- Carries the tread of a wheel that throws table tennis balls.
- Speed: up to 22,000 rpm. Torque: 0.018 N m at most.
- Datum: the shaft's axis and the ball's plane, which is the wheel's middle.
- Motor shaft: 3.175 mm, ending 13 mm beyond the ball's plane, with a flat over its last 7 mm.
- On the other side the motor's holder, 35 mm across, comes to 3.5 mm from the ball's plane.
- A guard lies 14 mm beyond the plane at the shaft's end.
- The tread is moulded on later: polyurethane, 57 mm outside, 3 mm thick, 16 mm wide, 1,200 kg/m³. It should wrap the edges.
- Indoor use; 2,000 a year.

The bearing should sit close to the ball, so the hub is a cup that reaches over the motor's holder. Its 2 mm web lies on the far side, and the rim's bore of 48 mm leaves over 6 mm round the holder.

At 22,000 rpm the rim's own mass stresses it with 2,700 × 57² = 8.8 MPa. The tread is wider than the rim and wraps its edges, so it pulls outward on the rim's 13 mm with 0.7 MPa, which adds about 12 MPa in a 1.5 mm rim. Some 21 MPa is light work for 6061, so the rim can stay thin.

Turning in one clamping keeps bore and rim true to each other, which matters at this speed. The rim is 51 mm across and 13 mm wide, so the 16 mm tread can wrap both edges. An 11 mm boss runs to the shaft's end and takes an M3 set screw on the flat.

The part in OpenSCAD (millimetres):

```openscad
// Wheel hub. A light cup that reaches over the motor's nose; its rim bears 21 MPa at 22000 rpm

$fn = 192;

HUB_D = 51;
HUB_W = 13;
HUB_RIM = 1.5;
HUB_WEB = 2;
HUB_BOSS_D = 11;
HUB_BOSS_TO = -13;
HUB_SCREW_AT = -10;
MOTOR_SHAFT = 3.175;

module radial_hole(d, angle, z, outer, inner) {
    rotate([0, 0, angle])
        translate([inner, 0, z])
            rotate([0, 90, 0])
                cylinder(d = d, h = outer - inner);
}

r = HUB_D / 2;
boss = HUB_BOSS_D / 2;
w = HUB_W / 2;
bore = MOTOR_SHAFT / 2;

module hub() {
    difference() {
        rotate_extrude()
            polygon([
                [bore, HUB_BOSS_TO],
                [boss - 0.4, HUB_BOSS_TO],
                [boss, HUB_BOSS_TO + 0.4],
                [boss, -w],
                [r - 0.4, -w],
                [r, 0.4 - w],
                [r, w - 0.4],
                [r - 0.4, w],
                [r - HUB_RIM, w],
                [r - HUB_RIM, HUB_WEB - w],
                [bore, HUB_WEB - w]
            ]);
        radial_hole(3, 90, HUB_SCREW_AT, HUB_BOSS_D, -HUB_BOSS_D);
    }
}

hub();
```
